Inside each leg of a walking toy, a flat steel strip hangs from a crank and slides and tilts on a fixed stud. Design the stud; 20,000 a year. Distances are from the outer face of the plate that carries it.
- Plate: steel, 0.5 mm thick, with a 2.06 mm hole. Behind it there is 0.95 mm of free space.
- Strip: 0.8 mm thick, zinc plated, with a slot 2.15 mm wide. It runs between 2.4 and 3.2 mm out, and must not drift towards the plate.
- Leg wall: 7 mm out.
- Motion: the strip slides 2.5 mm each way, up to 2.5 times a second, greased at most once.
- Load: up to 5 N sideways from the strip, when a thumb blocks it at full wind.
- The stud can't be reached again once the leg is closed, so it must not work loose.

A shouldered rivet does it all: a tail through the plate, a collar that keeps the strip off, and a plain end to slide on. Brass is the choice because it runs against zinced steel with little grease and rivets cold without cracking.

- The collar is 3.6 mm across and ends 2.33 mm out, just short of the strip's inner face. It also gives the rivet a broad seat, so the stud stands square.
- The running end is 2 mm, with 0.15 mm of play in the slot. It ends 4.9 mm out, 1.7 beyond the strip, so the strip can't slip off, and it stays 2.1 mm clear of the leg wall.
- The tail is upset to a head 2.8 mm across and 0.3 thick, well within the space behind the plate.

Strength is no issue: 5 N at 2.8 mm on a 2 mm section is 18 MPa. The stud is headed from wire, with the ends extruded and the collar upset.

The model, in build123d:

```python
"""Guide stud."""

from build123d import *

LEG_X = 14.5  # the strip's middle; this, TAIL_X and GUIDE_END are measured from the toy's middle
PLATE_T = 0.5
TAIL_X = 11.2
STAKE_T = 0.3
STAKE_RIM = 0.4
END_PLAY = 0.15
GUIDE_D = 2
GUIDE_COLLAR_D = 3.6
GUIDE_END = 16.6
PIN_T = 0.8
PIN_FACE = LEG_X - PIN_T / 2 - END_PLAY / 2  # the collar's end, which keeps the strip off the plate


def outline(corners):
    """A face from corners (x, y) or (x, y, radius)."""
    with BuildSketch() as sketch:
        Polygon(*[c[:2] for c in corners], align=None)
        for x, y, radius in [c for c in corners if len(c) == 3 and c[2]]:
            fillet(sketch.vertices().sort_by_distance((x, y, 0))[0], radius)
    face = sketch.face()
    return face if face.normal_at().Z > 0 else -face


def guide_profile(riveted=True):
    """Origin: on the plate's outer face, where the collar seats; z points out to the leg wall."""
    r, head, collar, end = GUIDE_D / 2, GUIDE_D / 2 + STAKE_RIM, PIN_FACE - TAIL_X - PLATE_T, GUIDE_END - TAIL_X - PLATE_T
    tail = PLATE_T + STAKE_T * (head / r) ** 2
    foot = [(0, -PLATE_T - STAKE_T), (head, -PLATE_T - STAKE_T), (head, -PLATE_T), (r, -PLATE_T)] if riveted else [(0, -tail), (r, -tail)]
    return [*foot, (r, 0), (GUIDE_COLLAR_D / 2, 0), (GUIDE_COLLAR_D / 2, collar), (r, collar), (r, end - 0.3), (r - 0.3, end), (0, end)]


riveted = True

with BuildPart() as stud:
    revolve(Plane.XZ * outline(guide_profile(riveted)), Axis.Z)

result = stud.part
```
